Two 70 mm platters spin at 15,000 rpm, 2.4 mm apart, and the air between them needs a still plate to calm it. Take the spindle axis as datum. A 31 mm spacer turns with the platters in the middle, and the surrounding wall has a radius of 35.8 mm. Outside it are four ledges with M2 threads, at 37.8 mm radius and -34°, 45°, 135° and 225°; they stand 0.6 mm above the lower platter. The head arm pivots at (-3.3, -41.0). Its tip sweeps a 32.2 mm radius about that point, pointing 33° to 61° from the x axis, and must never touch the plate. The load is air drag, and shocks of 250 g. 2,000,000 a year, in clean air up to about 75 °C.

The plate has to stay clear of both platters, so thickness comes first: 1.2 mm on the ledges leaves 0.6 mm on each face. It is aluminium 5052-H32, pierced and blanked in one stroke, which keeps it flat and light.

The ring runs from 19 to 35 mm radius, 3.5 mm clear of the spacer and 0.8 from the wall. It covers 272° and leaves open the sector where the arm works. The edge at -40° is the critical one. It passes 33.5 mm from the arm's pivot, so the 32.2 mm sweep clears it by 1.3 mm. Four ears, 6 mm wide, reach out to the ledges. Their 2.2 mm holes leave 1.9 mm of metal beside them, more than the thickness, so the punch doesn't tear the edge.

The model, in FreeCAD:

```python
"""Separator plate."""

from math import cos, radians, sin

import FreeCAD as App
import Part
from FreeCAD import Vector


def polar(r, angle):
    return Vector(r * cos(radians(angle)), r * sin(radians(angle)), 0)


SEPARATOR_T, SEPARATOR_RS, SEPARATOR_SPAN = 1.2, (19, 35), (-40, 232)
EAR_R, EAR_W, EAR_ANGLES = 37.8, 6, (-34, 45, 135, 225)


def sector(radii, span):
    """Part of a flat ring."""
    inner, outer = radii
    start, end = span
    mid = sum(span) / 2
    return Part.Face(Part.Wire([
        Part.LineSegment(polar(inner, start), polar(outer, start)).toShape(),
        Part.Arc(polar(outer, start), polar(outer, mid), polar(outer, end)).toShape(),
        Part.LineSegment(polar(outer, end), polar(inner, end)).toShape(),
        Part.Arc(polar(inner, end), polar(inner, mid), polar(inner, start)).toShape(),
    ]))


separator = sector(SEPARATOR_RS, SEPARATOR_SPAN).extrude(Vector(0, 0, SEPARATOR_T))

# Ear along +X, square at the end buried in the ring
p1 = Vector(EAR_R - 6, -EAR_W / 2, 0)
p2 = Vector(EAR_R, -EAR_W / 2, 0)
tip = Vector(EAR_R + EAR_W / 2, 0, 0)
p3 = Vector(EAR_R, EAR_W / 2, 0)
p4 = Vector(EAR_R - 6, EAR_W / 2, 0)
ear = Part.Face(Part.Wire([
    Part.LineSegment(p1, p2).toShape(),
    Part.Arc(p2, tip, p3).toShape(),
    Part.LineSegment(p3, p4).toShape(),
    Part.LineSegment(p4, p1).toShape(),
])).extrude(Vector(0, 0, SEPARATOR_T))

for a in EAR_ANGLES:
    separator = separator.fuse(ear.rotated(Vector(0, 0, 0), Vector(0, 0, 1), a))
separator = separator.removeSplitter()

for a in EAR_ANGLES:
    separator = separator.cut(Part.makeCylinder(1.1, SEPARATOR_T, polar(EAR_R, a)))

result = separator
Part.show(result)
```
